If a capacitor overheats, gas must escape before the case opens. This part closes a relief hole in the 8 mm thick lid and should open once, at 0.6 to 1.1 MPa. The hole is 4 mm across at the outside. From the inside face a coaxial seat runs 6 mm deep, 7 mm across at its mouth and narrowing by 1° a side. The part goes in from inside, where the nearest rib is 6.5 mm from the hole's axis and 11 mm is free below the lid. It must seal against glycol electrolyte at up to 85 °C for years, without glue. Yearly need: 18,000.

A membrane that tears needs no spring or moving seat, and opening once is all that is asked. I mould the whole plug in EPDM of 50 Shore A, which resists glycol and heat.

The body is 7.6 mm across in a 7 mm seat, so it seals by its own squeeze. It is 6 mm high and fills the seat, with a 0.5 mm chamfer to start it. A 4 mm bore from below leaves a 0.8 mm crown right under the lid's 4 mm hole. That crown should burst at about 0.9 MPa; this is an estimate from assumed rubber data and needs a burst test.

An 11 mm flange, 1.5 mm thick, stops the plug being pushed out through the lid and clears the rib by 1 mm. The bore is open below, so a plain pin forms it in the mould.

The part in CadQuery (millimetres):

```python
"""Vent."""

import cadquery as cq

VENT_HOLE = 4
VENT_H = 6
VENT_D, VENT_CROWN, VENT_FLANGE_D, VENT_FLANGE_T = 7.6, 0.8, 11, 1.5

# 50 Shore A: the crown is sized to burst at about 0.9 MPa
vent = (
    cq.Workplane("XY")
    .circle(VENT_D / 2)
    .extrude(VENT_H)
    .faces(">Z")
    .edges()
    .chamfer(0.5)
    .faces("<Z")
    .workplane()
    .circle(VENT_FLANGE_D / 2)
    .extrude(VENT_FLANGE_T)
    .faces("<Z")
    .workplane()
    .hole(VENT_HOLE, VENT_FLANGE_T + VENT_H - VENT_CROWN)
)

result = vent
```
